- Keeps the screwed-on head of a hydraulic crimping tool from working loose.
- Sits in a radial M5 hole through the head's skirt. The skirt is Ø58 outside and meets the body's M48 x 1.5 thread at Ø48, so the hole is 5 mm long.
- Carries a separate soft tip, Ø2.4 x 2.3, which stands 1.2 mm out of its inner end and presses on that thread. The thread must stay fit to unscrew.
- Nothing may stand proud of the skirt, where a hand may hold the tool.
- Tightened once from outside and undone only for a seal change. Static load; rain and oil.
- 5,000 a year.

This is a catalogue job: a headless M5 set screw in 45H steel, bought with its brass tip fitted. Such screws are cold headed and thread rolled in quantities far above 5,000, so making one here would gain nothing.

The hole is 5 mm long and the tip takes 1.2 mm of it. That leaves 3.8 mm for the steel, and the outer end finishes flush with the skirt.

Without a head, it needs a drive inside its own diameter: a 2.5 mm hexagon socket, 2 mm deep. At the other end a Ø2.4 recess, 1.1 mm deep, holds the tip. The two leave 0.7 mm of steel between them, enough for a screw that only has to press a soft tip home. Both ends have 0.5 mm chamfers, which start the thread and leave no sharp edge at the skirt.

The model, in CadQuery:

```python
"""Lock screw."""

import math

import cadquery as cq

LEAD = 0.5
BODY_D = 48
HEAD_D = 58
LOCK_D = 5
LOCK_TIP = 2.4
LOCK_TIP_OUT = 1.2
LOCK_TIP_IN = 1.1


def hexagon(af, start, end):
    return (
        cq.Workplane("XY")
        .workplane(offset=start)
        .polygon(6, af / math.cos(math.pi / 6))
        .extrude(end - start)
    )


def make_lock_tip():
    return cq.Workplane("XY").circle(LOCK_TIP / 2).extrude(LOCK_TIP_OUT + LOCK_TIP_IN)


length = (HEAD_D - BODY_D) / 2
screw = (
    cq.Workplane("XY")
    .workplane(offset=LOCK_TIP_OUT)
    .circle(LOCK_D / 2)
    .extrude(length - LOCK_TIP_OUT)
    .edges("%CIRCLE")
    .chamfer(LEAD)
    .cut(make_lock_tip())
    .cut(hexagon(LOCK_D / 2, length - 2, length))
)

result = screw
```
